The first gear stage of a cleaning robot's pad drive needs its worm: 100,000 a year, running at 6,600 rpm in grease. Lengths count from the middle of mesh along the motor's axis, positive away from the motor.

The motor's face is at -14 and its boss ends at -12. Its 2.3 mm shaft, knurled to 2.44, ends at -2. The wheel is acetal: 26 teeth, module 0.7, 4.4 mm wide, teeth leaning 5° right-handed, 13.1 mm from your axis. One turn of the motor moves it one tooth.

A 4 x 9 x 4 ball bearing stands from 7.6 to 11.6 and must take the thrust both ways, 17 N and at most 36. A DIN 6799 clip for a 3.2 mm groove is available. Past 4.5 the housing leaves 7.6 mm of diameter, except round the bearing, and it ends at 13.9. The torque is 11 mN m, at most 23.

Bore, thread and bearing journal must run true to each other at 6,600 rpm, so the worm is turned from free-cutting brass in a single chucking. Brass also runs well against acetal.

One tooth per turn means one start, with a lead of π x 0.7 = 2.2 mm. A 5° lean then needs an 8 mm pitch diameter, which fits the 13.1 mm centre distance. The thread is 9 mm long, twice the wheel's width, and 9.4 mm outside. Its groove is cut for 0.1 mm of backlash.

Toward the motor a 6 mm neck ends at -11.5, half a millimetre off the boss. Its reamed 2.381 mm bore presses over the knurl along 9.5 mm, with 1.8 mm of brass round it.

At the other end a 5.2 mm shoulder and the clip hold the bearing between them, so thrust in either direction goes into the bearing and not into the motor. The journal is 4.005 mm, a light press.

The part in CadQuery (millimetres):

```python
"""Worm. Right-handed, one start; its origin is the middle of the thread, where the groove passes +X."""

import math
import cadquery as cq

WORM_M = 0.7
WORM_PITCH_D = 8
WORM_L = 9
WORM_NECK = (6, 7)
WORM_BORE_L = 10.3
WORM_LEAD = math.pi * WORM_M
WORM_BEARING, WORM_BEARING_AT, WORM_SHOULDER_D, WORM_NOSE = (4, 9, 4), 7.6, 5.2, 13.5  # 684, which takes the thrust both ways; lengths from the middle of the thread
CLIP = (3.2, 7, 0.6)
CLIP_PLAY = 0.05
WORM_TIP_R, WORM_ROOT_R = WORM_PITCH_D / 2 + WORM_M, WORM_PITCH_D / 2 - 1.25 * WORM_M
WORM_GROOVE = 0.48  # at its floor: 0.1 of backlash with the wheel
WORM_END, CLIP_AT = -WORM_L / 2 - WORM_NECK[1], WORM_BEARING_AT + WORM_BEARING[2]
WORM_BORE = 2.381
SEAT_OVER = 0.005
WORM_JOURNAL_D = WORM_BEARING[0] + SEAT_OVER


def slope(degrees):
    return math.tan(math.radians(degrees))


def half_section(*points):
    """A half section of (radius, z) corners, to be revolved about Z."""
    return cq.Workplane("XZ").polyline(points).close()


out = WORM_TIP_R + 0.2
mouth, neck_r = WORM_GROOVE / 2 + (out - WORM_ROOT_R) * slope(20), WORM_NECK[0] / 2
groove = half_section((WORM_ROOT_R, -WORM_GROOVE / 2), (out, -mouth), (out, mouth), (WORM_ROOT_R, WORM_GROOVE / 2))
turn = groove.sweep(cq.Workplane(obj=cq.Wire.makeHelix(WORM_LEAD, WORM_LEAD, WORM_PITCH_D / 2)), isFrenet=True)

worm = half_section(
    (0, WORM_L / 2), (WORM_TIP_R - 1, WORM_L / 2), (WORM_TIP_R, WORM_L / 2 - 1), (WORM_TIP_R, -WORM_L / 2 + 1), (neck_r, -WORM_L / 2 - WORM_TIP_R + neck_r + 1),
    (neck_r, WORM_END + 0.3), (neck_r - 0.3, WORM_END), (WORM_BORE / 2 + 0.3, WORM_END), (WORM_BORE / 2, WORM_END + 0.3), (WORM_BORE / 2, WORM_END + WORM_BORE_L),
    (0, WORM_END + WORM_BORE_L + 0.6),
).revolve(360, (0, 0, 0), (0, 1, 0))
for k in range(-3, 3):
    worm = worm.cut(turn.translate((0, 0, k * WORM_LEAD)))

shoulder, journal, clip, behind = WORM_SHOULDER_D / 2, WORM_JOURNAL_D / 2, CLIP[0] / 2, CLIP_AT + CLIP[2] + CLIP_PLAY
shaft = half_section(
    (0, WORM_L / 2), (shoulder, WORM_L / 2), (shoulder, WORM_BEARING_AT), (journal, WORM_BEARING_AT), (journal, CLIP_AT), (clip, CLIP_AT), (clip, behind), (journal, behind),
    (journal, WORM_NOSE - 0.3), (journal - 0.3, WORM_NOSE), (0, WORM_NOSE),
).revolve(360, (0, 0, 0), (0, 1, 0))

result = worm.union(shaft)
```
